A gripper finger, 12 mm thick with a 6 mm bore, swings through 20 degrees on this pin up to 30 times a minute, greased once at assembly and loaded with up to 580 N. Measured up from the underside of the 30 mm thick aluminium head, the pin sits in a 4.5 mm H6 hole from 0 to 8.95 mm and a 6 mm H6 hole from 21.05 to 30 mm, with the finger between; it goes in from above, must come out again with a drift from below, and may not stand proud of either face. We need 1,200 a year.

Two hole sizes suggest a stepped pin. A 4.52 mm spigot grips the lower hole and a 6.02 mm collar the upper one, both 0.02 mm oversize and ground to h5. Between them a 5.97 mm journal carries the finger with 0.03 mm of play.

The spigot and journal pass freely through the upper hole, so the press works only over about the last 8 mm. The journal's shoulder then lands on the lower cheek. With the largest diameter on top, a drift from below frees the pin.

A groove 0.3 mm deep in the middle of the journal stores grease. It takes 1.8 mm of the finger's 12 mm, and the chamfers of the finger's bore take 0.6 mm, so pressure in the finger is 580 / (5.97 × 9.6) = 10 MPa.

Stainless 420 hardens for wear. The pin is turned, hardened and ground between centres, so it has a centre in each end and a run-out for the wheel under the shoulder. In a plain 90 degree cone a 60 degree grinding centre would touch only at its tip. Both centres are therefore 60 degree cones, 2.12 mm wide at the face, and a 1 mm pilot hole, 2.2 mm deep in all, keeps the tip clear. At 29.5 mm long it stays 0.25 mm inside each face.

The part in CadQuery (millimetres):

```python
"""Pivot pin. From below: spigot, shoulder, the journal on which the finger turns, and collar.

z = 0 is the pin's lower end, 0.25 mm above the underside of the head.
"""

import cadquery as cq

PLAY = 0.03  # clearance of ground and reamed fits
LEAD = 0.3  # the spigot's end is smaller than its hole by this much all round
PIN_GRIP = 0.02  # interference of pressed pins; the limits of pin and hole leave 0.006 of it at the least
SLOT_W = 12.1  # width of the head's slot for the finger, before anodising
PIVOT_D = 6
SPIGOT_D = 4.5
PIN_L, PIN_CHAMFER, PIN_CENTRE_D = 29.5, 0.5, 1
CENTRE_MOUTH_D, CENTRE_CONE_L, CENTRE_PILOT_L, CENTRE_L = 2.12, 0.97, 1.9, 2.2  # 60 degree cone, pilot hole and its point; depths from the face
COLLAR_L, PIN_LEAD = 7.8, 0.8  # collar and spigot are pressed into the cheeks; each has a tapered lead
PIN_RELIEF_R, PIN_RELIEF_DEPTH = 0.5, 0.2  # run-out for the grinding wheel at the shoulder
GREASE_R, GREASE_DEPTH = 1.5, 0.3  # a groove in the middle of the journal stores grease
SPIGOT_L = (PIN_L - SLOT_W) / 2


def half_section(*points):
    """Half the section of a turned shape, from (diameter, z) points."""
    return cq.Workplane("XZ").polyline([(d / 2, z) for d, z in points]).close()


spigot, journal, collar = SPIGOT_D + PIN_GRIP, PIVOT_D - PLAY, PIVOT_D + PIN_GRIP
section = half_section(
    (0, CENTRE_L), (PIN_CENTRE_D, CENTRE_PILOT_L), (PIN_CENTRE_D, CENTRE_CONE_L), (CENTRE_MOUTH_D, 0),
    (SPIGOT_D - 2 * LEAD, 0), (spigot, PIN_LEAD), (spigot, SPIGOT_L),
    (journal, SPIGOT_L), (journal, PIN_L - COLLAR_L - PIN_LEAD), (collar, PIN_L - COLLAR_L),
    (collar, PIN_L - PIN_CHAMFER), (PIVOT_D - 2 * PIN_CHAMFER, PIN_L), (CENTRE_MOUTH_D, PIN_L),
    (PIN_CENTRE_D, PIN_L - CENTRE_CONE_L), (PIN_CENTRE_D, PIN_L - CENTRE_PILOT_L), (0, PIN_L - CENTRE_L),
)
pin = section.revolve(360, (0, 0, 0), (0, 1, 0))

# Relief under the shoulder, and grease groove
grooves = (
    cq.Workplane("XZ")
    .moveTo(SPIGOT_D / 2 - PIN_RELIEF_DEPTH + PIVOT_D / 2, SPIGOT_L - PIN_RELIEF_R)
    .slot2D(PIVOT_D, 2 * PIN_RELIEF_R)
    .moveTo(PIVOT_D / 2 - GREASE_DEPTH + GREASE_R, PIN_L / 2)
    .circle(GREASE_R)
    .revolve(360, (0, 0, 0), (0, 1, 0))
)

result = pin.cut(grooves)
```
